Dirty water behind a scrubbing robot is gathered by a curved suction bar, and this part is the bar's leading lip: water must get in under it, while it keeps the air stream close to the floor. It stands in a gap between a spreader and the bar's front wall, which narrows from 3 mm at the top to 2.55 mm at the spreader's lower edge and so grips it, under a roof 61 mm above the floor, on an arc of 709 mm radius whose middle lies furthest back; the front wall ends 20 mm up, the spreader 29 mm up, and a second lip meets it at 290 mm on each side of the centre. Nine pegs, 12 mm wide and 3 mm high, stand 29 to 32 mm above the floor at 0, ±65, ±130, ±195 and ±260 mm; air leaves through a 29 mm bore, the two lips together are bent by about 35 N, and 1,000 are needed a year. These heights are with the lips straight; in work the bar rides 3 mm lower, which bends them on the floor.

The lip must bend to the arc and to the floor, and it wears out, so it should be a cheap flat strip. I cut it from 3 mm natural rubber sheet on a steel-rule die, 61 mm high and about 596 mm long; the gap gives it its curve.

Nine slots of 12.6 × 3.6 mm hang on the pegs with 0.6 mm of play in width and in height, so it can be changed by hand.

Eight notches in the lower edge, 5 mm wide and 6 mm high, let the water in. Together they open 8 × 30 = 240 mm², against about 670 mm² in the outlet bore, so the air is fastest at the floor, where it has to carry water. They sit about 74 mm apart over most of the length. Between them the edge stays down and wipes.

With notches along one edge only, this strip can't be turned upside down when worn. It can be turned back to front once, as its slots and notches are the same on both sides of the middle; that brings a fresh corner to the floor.

The model, in CadQuery:

```python
"""Front blade, drawn bent as it stands in the bar. The origin is on the floor at the centre of its curve, and y points to the rear."""

import math
import cadquery as cq

BLADE_MIDDLE, BLADE_TIP, BLADE_HALF, BLADE = (421, 447), 359, 290, 3  # inner faces of the front and rear blade
CHANNEL_TOP = 66
CHANNEL_WALL = 5


def blade_circle(which):
    """Centre y and radius of the inner face of the front (0) or rear (1) blade."""
    rise = BLADE_MIDDLE[which] - BLADE_TIP - 0.3 * which
    radius = (BLADE_HALF**2 + rise**2) / (2 * rise)
    return BLADE_MIDDLE[which] - radius, radius


ROOF_Z = CHANNEL_TOP - CHANNEL_WALL
NOTCH, NOTCH_TURNS = (5, 6), (-21, -15, -9, -3, 3, 9, 15, 21)
PEG_SLOT = (12.6, 3.6)
PEG_XS = range(-260, 261, 65)


def peg_turns(which):
    return [math.degrees(math.asin(x / blade_circle(which)[1])) for x in PEG_XS]


def along_blade(which, turns, z):
    """Places in the middle of a blade's thickness, about the centre of its curve."""
    middle = cq.Location((0, blade_circle(which)[1] + (which - 0.5) * BLADE, z))
    return [cq.Location((0, 0, 0), (0, 0, 1), a) * middle for a in turns]


which = 0

radius = blade_circle(which)[1]
back_radius = radius - BLADE
tip_y = math.sqrt(radius**2 - BLADE_HALF**2)
back_x, back_y = BLADE_HALF * back_radius / radius, tip_y * back_radius / radius  # the ends are square to the curve

rubber = (
    cq.Workplane("XY")
    .moveTo(-BLADE_HALF, tip_y)
    .threePointArc((0, radius), (BLADE_HALF, tip_y))
    .lineTo(back_x, back_y)
    .threePointArc((0, back_radius), (-back_x, back_y))
    .close()
    .extrude(ROOF_Z)
)

peg_slots = (
    cq.Workplane("XY")
    .pushPoints(along_blade(which, peg_turns(which), ROOF_Z / 2))
    .box(PEG_SLOT[0], 2 * BLADE, PEG_SLOT[1])
)

# notches let the water in
notches = (
    cq.Workplane("XY")
    .pushPoints(along_blade(which, NOTCH_TURNS, 0))
    .box(NOTCH[0], 2 * BLADE, 2 * NOTCH[1])
)

result = rubber.cut(peg_slots).cut(notches)
```
